This is the ball under a toy robot's head. It must be our standard 10.2 mm size, because it snaps into an existing pattern of ABS jaws.

Take the ball's centre as datum, with the head above. The jaws' seat is 10.11 mm across and they end 4 mm above the centre; their tips open to let the ball pass. A standard cross axle, 4.8 mm across with ribs 1.84 thick, comes down from the head and ends 2.8 mm below the centre. It must stay in the ball when the child pulls the head off.

The head weighs about 80 g, turns all round and tips up to 30 degrees. The rubbing surface has to stay smooth, or the friction will be uneven.

The axle's depth decides most of this part. A cross hole from the top to 2.8 mm below centre gives 6.8 mm of grip. One of its slots is 1.80 mm wide and squeezes the 1.84 mm ribs along its whole length, so the ball stays on the axle when the head is pulled out.

I cut the top flat at 4.0 mm above the centre. Only about 0.65 mm of wall is left round the hole's mouth there, under steady tension from the axle, so I mould the ball in polycarbonate, which is tougher than ABS.

The lower pole gets a second flat, 4.6 mm below the centre. The mould fills there, so the gate's scar lies inside the sphere and never rubs on the jaws. That leaves 1.8 mm of plastic under the axle's end. The mould parts at the equator, where the ball is widest. That line does rub on the jaws when the head tips, and they squeeze the ball by only 0.045 mm a side, so the tool must keep the flash and the step between its halves under 0.02 mm there.

The model, in CadQuery:

```python
"""Neck ball."""

import math
import cadquery as cq

PITCH = 8
CELL = PITCH / 2
CROSS_D = 4.9
CROSS_SLOT, GUIDE_SLOT, GUIDE_WEDGE = 1.8, 1.88, 2  # one slot grips its two ribs from end to end, the other guides
DRAFT = 0.5
BALL_D, BALL_SEAT, BALL_FLAT = 10.2, 2.8, 4.6  # standard ball; the axle's end and the flat for the gate lie this far past its centre
FAR = 200


def post(d, z0, z1, grow=False, draft=DRAFT):
    """A round post of diameter d at z0 that narrows by the draft toward z1, or widens."""
    height = abs(z1 - z0)
    end = d / 2 + height * math.tan(math.radians(draft if grow else -draft))
    return cq.Solid.makeCone(d / 2, end, height, cq.Vector(0, 0, z0), cq.Vector(0, 0, z1 - z0))


def axle_hole(z0, z1):
    """A cross hole from its mouth at z0 to z1. Its flanks are parallel, so that it grips over its whole length; at the far end the guiding slot closes in too."""
    grip, guide, wedge = CROSS_SLOT / 2, GUIDE_SLOT / 2, z1 - math.copysign(GUIDE_WEDGE, z1 - z0)
    guide_slot = (
        cq.Workplane("XZ")
        .polyline([(-guide, z0), (guide, z0), (guide, wedge), (grip, z1), (-grip, z1), (-guide, wedge)])
        .close()
        .extrude(CELL, both=True)
    )
    lead_in = cq.Solid.makeCone(CROSS_SLOT + 0.1, CROSS_SLOT - 0.7, 0.8, cq.Vector(0, 0, z0), cq.Vector(0, 0, z1 - z0))
    return (
        cq.Workplane("XY", origin=(0, 0, z0))
        .rect(2 * CELL, CROSS_SLOT)
        .extrude(z1 - z0)
        .union(guide_slot)
        .intersect(post(CROSS_D, z1, z0, grow=True))
        .union(cq.Workplane(obj=lead_in))
    )


mouth = BALL_D / 2 - 1.1
slab = cq.Workplane("XY", origin=(0, 0, -BALL_FLAT)).box(2 * FAR, 2 * FAR, BALL_FLAT + mouth, centered=(True, True, False))

result = (
    cq.Workplane("XY")
    .sphere(BALL_D / 2)
    .intersect(slab)
    .cut(axle_hole(mouth, -BALL_SEAT))
)
```
